This is the eye by which a ship's crane lifts a 685 kg towed vehicle out of the sea, with 23.5 kN straight up as the design load. Taking the frame's top as datum, it stands on two feet 260 mm apart fore and aft, passes up through buoyancy that is 414 mm high, and is braced by a 32 mm strut between its legs at 540 mm; above the strut it must admit a hook 80 mm deep, and the whole may rise 900 mm. A recovery shackle with a 43 mm jaw goes round one leg, the part stays in sea water for weeks, and one is needed a year.

One bar, bent to an arch, has no joint where the hook bears. I use 38 mm round bar, which passes the 43 mm jaw. The legs run straight for 555 mm and then follow a half circle of 130 mm radius. Its crown clears the strut by 110 mm, enough for the hook, and tops out at 704 mm.

The hook bends the crown most. With the strut holding the legs apart, the moment is 0.182 x 23.5 kN x 130 mm = 555 N·m, and the bar's 5387 mm³ gives 103 MPa. If the legs could draw together freely it would be about 284 MPa, so the strut matters. Straight tension in the legs adds only 10 MPa.

Titanium grade 2 yields at 275 MPa, welds well to feet and strut, and needs no coating in sea water, where a hook would soon scrape one off.

The part in OpenSCAD (millimetres):

```openscad
// Bail. The frame's top, from which the brief measures heights, lies at Z = DECK_Z (890), not at Z = 0.

$fn = 96;

RAIL_H = 60;
UPPER_Z = 830;
DECK_Z = UPPER_Z + RAIL_H;
BAIL_D = 38;
BAIL_HALF = 130;
BAIL_TOP = 1575;

spring = BAIL_TOP - BAIL_HALF;

module leg() {
    translate([0, BAIL_HALF, DECK_Z])
        cylinder(d = BAIL_D, h = spring - DECK_Z);
}

module bow() {
    translate([0, 0, spring])
        rotate([90, 0, 90])
            rotate_extrude(angle = 180, $fn = 192)
                translate([BAIL_HALF, 0])
                    circle(d = BAIL_D, $fn = 96);
}

union() {
    leg();
    mirror([0, 1, 0]) leg();
    bow();
}
```
